Each ankle of a load-carrying exoskeleton hangs between two identical cheeks, one on each side of a 30 mm square shank tube. Design the cheek.

From the ankle's pivot axis:
- the tube's centre line is offset by 21 mm, and its end is 40 mm away along the leg;
- two M5 bolts cross the tube on that line, 50 and 80 mm from the pivot;
- the pivot runs in a flanged plain bush, 14 mm outside;
- a stop pin with 5 mm ends sits at a radius of 31 mm, 30 degrees from the leg's direction toward the tube's side.

Worst case, the pack's weight hangs on the shoe beside the ankle. One cheek then bears 1.3 kN along the leg, and the bolts must hold it with next to no slip. Dust and sweat are normal. Forty a year.

With all its interfaces in one plane, the cheek can be a flat blank: 3 mm 7075-T6, cut by laser.

A disc of 36 mm radius surrounds the pivot. It runs tangent into the tube's outer edge, which also lies at 21 + 15 = 36 mm. A tail as wide as the tube goes on to 95 mm, 15 past the last bolt. The stop pin's hole lies where disc and tail overlap, with nearly 12 mm of metal to the nearest edge.

The load is 21 mm off the tail's centre. That bends it with 1,300 x 21 = 27 N m over 3 x 30² / 6 = 450 mm³, or 61 MPa, and the direct pull adds 14. The throat's 3 mm radius about doubles those 75 MPa, to 150, and the load can return with every step. Polished 7075-T6 endures some 160 MPa fully reversed and breaks at 570, so a pull from nought to 150 leaves a factor of 1 / (75 / 160 + 75 / 570) = 1.7. The fine cracks of a laser-cut edge can halve the 160, and the factor falls to 0.94. So the throat's edge must be filed back by 0.3 mm and polished; the rest can stay as cut.

Bolt holes are 5.1 mm, a close fit, because the bolts carry that moment in shear. One jig drills them and reams the seats for bush and stop pin, so both cheeks of a pair line up. Sweat pits bare 7075, so the finished cheek is anodised.

The brittle coat can take a third of the polished 160, and with 107 left the throat's factor is only 1 / (75 / 107 + 75 / 570) = 1.2. That is too thin for a load that can return with every step, so the throat must grow from the 3 mm drawn here to 16. It then raises the 75 MPa by some 40%, to 105, and the factor is 1 / (52.5 / 107 + 52.5 / 570) = 1.7 with the coat on. Its edge is still filed and polished first.

The part in CadQuery (millimetres):

```python
"""Leg cheek, drawn upside down: the pivot is the y axis, and the shank tube runs down from it, on the +x side."""

from math import cos, radians, sin, sqrt
import cadquery as cq

TUBE = 30
HALF = TUBE / 2
BOLT_PITCH = 30
MOUTH = 0.4
CHEEK = 3
LEG_DISC = 36
CHEEK_CORNER = 3
TUBE_START = 40  # from a pivot to its tube's end
CHEEK_BOLTS = (TUBE_START + 10, TUBE_START + 10 + BOLT_PITCH)
LEG_BOLT = 5
BOLT_PLAY = 0.1
CHEEK_TAIL = 95
BUSH_SEAT = 14
STOP_RADIUS = 31
STOP_ANGLE = 30
STOP_SEAT = 5


def polar(radius, angle):
    """(x, z) at an angle from straight down toward +x."""
    return radius * sin(radians(angle)), -radius * cos(radians(angle))


def cheek_outline(disc):
    """A disc with a tail on the tube, which is tangent to it at +x."""
    inner = disc - TUBE
    return (
        cq.Workplane("XZ", origin=(0, CHEEK / 2, 0))
        .moveTo(disc, 0)
        .lineTo(disc, -CHEEK_TAIL)
        .lineTo(inner, -CHEEK_TAIL)
        .lineTo(inner, -sqrt(disc**2 - inner**2))
        .threePointArc((-disc, 0), (disc, 0))
        .close()
    )


def make_leg_cheek():
    # the throat and the two corners of the tail
    plate = cheek_outline(LEG_DISC).extrude(CHEEK).edges("|Y and (not >Z)").fillet(CHEEK_CORNER)

    # the seats, with a lead-in at both ends
    seats = (
        plate.faces("<Y")
        .workplane(origin=(0, 0, 0))
        .pushPoints([(0, 0)])
        .hole(BUSH_SEAT)
        .pushPoints([polar(STOP_RADIUS, STOP_ANGLE)])
        .hole(STOP_SEAT)
        .edges()
        .filter(lambda e: e.IsClosed())
        .chamfer(MOUTH)
    )

    return (
        seats.faces("<Y")
        .workplane(origin=(0, 0, 0))
        .pushPoints([(LEG_DISC - HALF, -z) for z in CHEEK_BOLTS])
        .hole(LEG_BOLT + BOLT_PLAY)
    )


result = make_leg_cheek()
```
